Knob wanted for switching a small breaker through its drawer's front; 3,000 a year.

z runs outward from the panel's face. The panel is 1.5 thick with a 16.5 hole. On it lies a plate 12 high, with a bore that tapers from 16.6 at its top to 16.4 at the panel. This bore is the knob's only bearing. A steel shaft, 8 square, comes from behind and ends at z = 10. The knob turns 90° and points at marks on the plate, at a radius of 24 to 29. The nearest instrument on the front is 36 from the axis.

Turning takes 3 N m, by a gloved hand. The knob must not pull off, and must not need a screw from the front.

The torque goes from the fingers into a square steel shaft, so I choose glass-filled polyamide, injection moulded.

A bar grip 56 long and 14 wide stands on a disc of 52. At its ends 3 N m needs 54 N from each side of the hand. The grip reaches a radius of 28, past the disc, so it points at the marks and still clears the instrument at 36.

A spigot, 16.4 at its root and slightly tapered, turns in the plate's bore. It runs 4.5 past the back of the panel, where a push-on clip holds it, so the face needs no screw. Its square hole narrows from 8.5 to 8.2 round the shaft; above z = 10.3 it shrinks to 7.5, and that shoulder stops the shaft.

The disc is hollow with walls of about 3, and the grip is cored by two pockets and the square hole. Without them the thick bar would sink as it cools.

CAD program (CadQuery, mm):

```python
"""Small rotary knob."""

import cadquery as cq

SHAFT = 8
BASE_OUT = 12
ACROSS, LENGTH, WIDTH, TOP = 52, 56, 14, 34
KNOB_Z = BASE_OUT + 0.3
KNOB_HOLLOW = 8


def at_z(z):
    return cq.Workplane("XY", origin=(0, 0, z))


def oblong(w, h, r):
    return cq.Sketch().rect(w, h).vertices().fillet(r)


roof = KNOB_Z + KNOB_HOLLOW

skirt = (
    at_z(KNOB_Z)
    .circle(ACROSS / 2)
    .extrude(roof + 3 - KNOB_Z, taper=1)
    .faces(">Z")
    .edges()
    .fillet(3)
)
grip = (
    at_z(KNOB_Z)
    .placeSketch(oblong(LENGTH, WIDTH, 4))
    .extrude(TOP - KNOB_Z, taper=1.5)
    .faces(">Z")
    .edges()
    .fillet(1)
)
hollow = at_z(KNOB_Z).circle((ACROSS - 6) / 2).extrude(KNOB_HOLLOW, taper=1)

# The steel that cores the grip from behind.
pocket = (
    at_z(KNOB_Z)
    .placeSketch(oblong(15, 8.5, 1.5))
    .extrude(TOP - 3 - KNOB_Z, taper=1)
)

# The stem narrows downwards from the roof of the hollow.
stem = (
    at_z(roof)
    .workplane(invert=True)
    .circle(16.4 / 2)
    .extrude(roof + 6, taper=0.5)
)
shaft_entry = at_z(-6).rect(SHAFT + 0.5, SHAFT + 0.5).extrude(16.3, taper=0.5)
shaft_seat = at_z(10).rect(SHAFT - 0.5, SHAFT - 0.5).extrude(TOP - 3 - 10, taper=0.5)

result = (
    skirt.union(grip)
    .cut(hollow)
    .cut(pocket.translate((-16, 0, 0)))
    .cut(pocket.translate((16, 0, 0)))
    .union(stem)
    .cut(shaft_entry)
    .cut(shaft_seat)
)
```
